- Joins a level cross rail to a landing leg on a cargo multirotor.
- The leg is a 40 mm tube that leans 20.7° from vertical, in the rail's own plane. Its wall has a 3.2 mm hole for a placing peg, level with the rail's pin when measured square to the leg, and 120° anticlockwise from it, seen from above.
- The rail ends in a fork with a 10.3 mm gap and an M8 pin. The pin is level, square to the rail, and 41 mm from the leg's axis. The fork's floor is 14 mm from the pin.
- An arm strut stands on the rail 103 mm from that pin. At peak thrust it pulls the rail sideways, along the pin, with an estimated 1 kN. The fork can't turn that way, so it passes the bending on.
- It must not slip or turn on the leg.
- Outdoors; 120 a year.

The sideways pull settles this part. At the lug's root it is about 1 kN x 120 mm = 120 N m, bending a lug that the fork limits to 10 mm thick. Only its height is free.

At 36 mm high the root has a section modulus of 600 mm³ and sees 200 MPa. A 22 mm lug would see 330. I mill it from 7075-T6 plate, which stays well below yield; 6061 would have little in hand.

The lug is full height at the collar and narrows to a round eye about the pin, so the fork can sit at the leg's angle. The ring has a 4 mm wall and a bore of 40.1, leaving a film for epoxy. A 2 mm slit and one M5 screw draw it shut, and a tapped M3 hole takes the peg that places it while the epoxy sets.

The model, in build123d:

```python
"""Long collar. z runs up the leaning leg from the collar's middle, and the lug points along +x."""

from math import acos, atan2, cos, hypot, sin
from build123d import *

COLLAR_BOND = 0.1
LEAD_IN = 0.5
SLIT = 2
CLEAR = {3: 3.4, 4: 4.5, 5: 5.5, 6: 6.6, 8: 8.2, 12: 12.5, 16: 17}
CORNER = 4.2
COLLAR_L = 22
COLLAR_WALL = 4
LUG_W = 10
LUG_REACH = 17
LONG_COLLAR_L, COLLAR_PEG = 36, 120  # a cross rail pulls sideways on its lugs, so their collars are long; a peg's angle from the lug
EAR_W, EAR_SCREW, EAR_L = 16, 7.5, 12.5
LEG_D = 40
UNDER = (Align.CENTER, Align.CENTER, Align.MAX)


def drill(d, depth):
    """A hole down from each current location."""
    Cylinder(d / 2, depth, align=UNDER, mode=Mode.SUBTRACT)


def lead_in(d, size=LEAD_IN):
    """The chamfer at the mouth of a bore."""
    Cone(d / 2, d / 2 + size, size, align=UNDER, mode=Mode.SUBTRACT)


def facing(origin, normal):
    return Plane(origin=origin, z_dir=normal).location


def on_circle(vertices, radius):
    """Those of a sketch's corners that lie on a circle about its origin."""
    return vertices.filter_by(lambda v: abs(hypot(v.X, v.Y) - radius) < 1e-3)


def lug_outline(r, length):
    """A lug from the side: as wide as its collar at the root, and round about its pin."""
    eye, run = COLLAR_L / 2, LUG_REACH - CORNER
    turn = atan2(length / 2, -run) - acos(eye / hypot(run, length / 2))
    x, y = r + LUG_REACH + eye * cos(turn), eye * sin(turn)
    with BuildSketch() as lug:
        with BuildLine():
            Polyline((x, y), (r + CORNER, length / 2), (r + CORNER, -length / 2), (x, -y))
            ThreePointArc((x, -y), (r + LUG_REACH + eye, 0), (x, y))
        make_face()
        with Locations((r + LUG_REACH, 0)):
            Circle(CLEAR[8] / 2, mode=Mode.SUBTRACT)
    return lug.sketch


def peg_place(r):
    return Rot(0, 0, COLLAR_PEG) * facing((r, 0, 0), (1, 0, 0))


bore = LEG_D
wall = COLLAR_WALL
lugs = (0,)
length = LONG_COLLAR_L

r = bore / 2 + wall
with BuildPart() as piece:
    with BuildSketch() as outline:
        Circle(r)
        Rectangle(r + EAR_L, EAR_W, align=(Align.MAX, Align.CENTER))
        with Locations(*[Rot(0, 0, angle) for angle in lugs]):
            Rectangle(r + CORNER, LUG_W, align=(Align.MIN, Align.CENTER))
        fillet(on_circle(outline.vertices(), r), CORNER)
    extrude(amount=length / 2, both=True)
    for angle in lugs:
        extrude(Rot(0, 0, angle) * (Plane.XZ * lug_outline(r, length)), amount=LUG_W / 2, both=True)
    Hole((bore + COLLAR_BOND) / 2)
    with Locations(Pos(0, 0, length / 2), Rot(180, 0, 0) * Pos(0, 0, length / 2)):
        lead_in(bore + COLLAR_BOND)
    with Locations(peg_place(r)):
        drill(3, 2 * wall)
    Box(2 * r, SLIT, length, align=(Align.MAX, Align.CENTER, Align.CENTER), mode=Mode.SUBTRACT)
    with Locations(facing((-r - EAR_SCREW, EAR_W / 2, 0), (0, 1, 0))):
        drill(CLEAR[5], EAR_W / 2)
        drill(5, EAR_W)

result = piece.part
```
